- Connects a slip ring's bore to a coil lead, at about 1 A and 24 V.
- Datum: the clutch's rear face and axis.
- Slip ring: bore radius 46 mm, from 5 to 14.5 mm height. The joint is soldered.
- The lead, 0.5 mm² stranded copper, comes outward along a channel at 2 mm height, from a hole at radius 30 mm.
- The channel is in earthed steel, 10 mm wide, open at the rear and 4 mm deep. It runs out at radius 44.25 mm.
- An opening in the insulating sleeve, 8 mm wide and 10 mm high, lets the connection through.
- Everything is potted in epoxy afterwards.
- Quantity: 1,500 a year.

Two soldered joints at right angles suggest a plain angle of strip. I cut it from 0.46 mm brass C260 by laser, give it one bend and tin it. Its section of 1.84 mm² is ample for 1 A.

The upright leg is 7 mm high and overlaps the slip ring's bore by 3.8 mm over a width of 4 mm. Set 0.05 mm off the bore at its middle, it leaves a gap for solder.

The foot is 8 mm long and lies halfway up the channel, 1.77 mm from its floor and 3 mm from each side, so that resin surrounds it and it stays off the earthed steel. A 1.2 mm eye, 6 mm from the corner, takes the stripped lead. The bend has a 0.5 mm inside radius.

CAD program (CadQuery, mm):

```python
"""Live tag. The origin lies on the outside corner of the angle."""

import cadquery as cq

STRIP_W, STRIP_T, STRIP_L, STRIP_H, STRIP_R = 4, 0.46, 8, 7, 0.5
EYE_D = 1.2
EYE_X = STRIP_W / 2 - STRIP_L

tag = (
    cq.Workplane("XZ")
    .polyline([(0, 0), (0, STRIP_H), (-STRIP_T, STRIP_H), (-STRIP_T, STRIP_T), (-STRIP_L, STRIP_T), (-STRIP_L, 0)])
    .close()
    .extrude(STRIP_W / 2, both=True)
)
for inset in (0, STRIP_T):
    tag = tag.edges(cq.selectors.NearestToPointSelector((-inset, 0, inset))).fillet(STRIP_R + STRIP_T - inset)

tag = tag.faces("<Z").workplane(origin=(EYE_X, 0, 0)).hole(EYE_D)

result = tag
```
